- Holds the shaft's oil seal in the nose of a servo motor and closes the opening around it.
- Datum: the motor's front end face, with depths inward.
- Flange: a recess 48.2 mm wide and 2.5 mm deep, then a 28.5 mm hole. The joint must be tight.
- Seal: 26 mm outside, 4 mm wide, pressed in from the front, its back at 6.5 mm.
- Behind it, spring washers with a 29 mm bore surround the hole, and a bearing starts at 7.7 mm. The bearing's turning ring is 21.4 mm across.
- The seal must run true to the shaft, at up to 6000 rpm.
- Oil and water outside; 50,000 a year.

The seal's seat must be true to the surface that centres the carrier. Both are therefore turned in one chucking, from 6061 bar. Only the front face is then painted, with the seat, the hub and the rim's edge and back masked: 0.02 mm of paint round the hub would use up its 0.04 mm of play in the flange's hole, and the retaining compound must grip bare metal.

The 28.46 mm hub does the centring in the flange's hole. The 48 mm rim has 0.1 mm of room all round for the retaining compound, which also seals the joint.

The seat is 26 mm wide and 6.5 mm deep, so the seal lies 2.5 mm below the face. It stops on a 0.7 mm lip with a 23 mm opening, which clears the bearing's turning ring. The whole part is 7.2 mm long and stays 0.5 mm clear of the bearing. The hub's wall is 1.2 mm, and the flange's hole backs its first part.

CAD program (CadQuery, mm):

```python
"""Seal carrier."""

import cadquery as cq

LEAD_IN = 0.3
SLIP = 0.04
CARRIER_D, CARRIER_T = 48, 2.5
CARRIER_HUB_D, CARRIER_L, CARRIER_LIP_D = 28.5, 7.2, 23
SEAL_D = 26
SEAL_W = 4


def mouth(bore, face, way, depth):
    """A bore's side from its chamfered mouth inward."""
    return [(bore / 2 + LEAD_IN, face), (bore / 2, face + way * LEAD_IN), (bore / 2, face + way * depth)]


hub, seat = (CARRIER_HUB_D - SLIP) / 2, CARRIER_T + SEAL_W
carrier = (
    cq.Workplane("XZ")
    .polyline([(CARRIER_D / 2, 0), (CARRIER_D / 2, CARRIER_T), (hub, CARRIER_T), (hub, CARRIER_L - LEAD_IN), (hub - LEAD_IN, CARRIER_L),
               (CARRIER_LIP_D / 2, CARRIER_L), (CARRIER_LIP_D / 2, seat), *mouth(SEAL_D, 0, 1, seat)[::-1]])
    .close()
    .revolve(360, (0, 0, 0), (0, 1, 0))
)

result = carrier
```
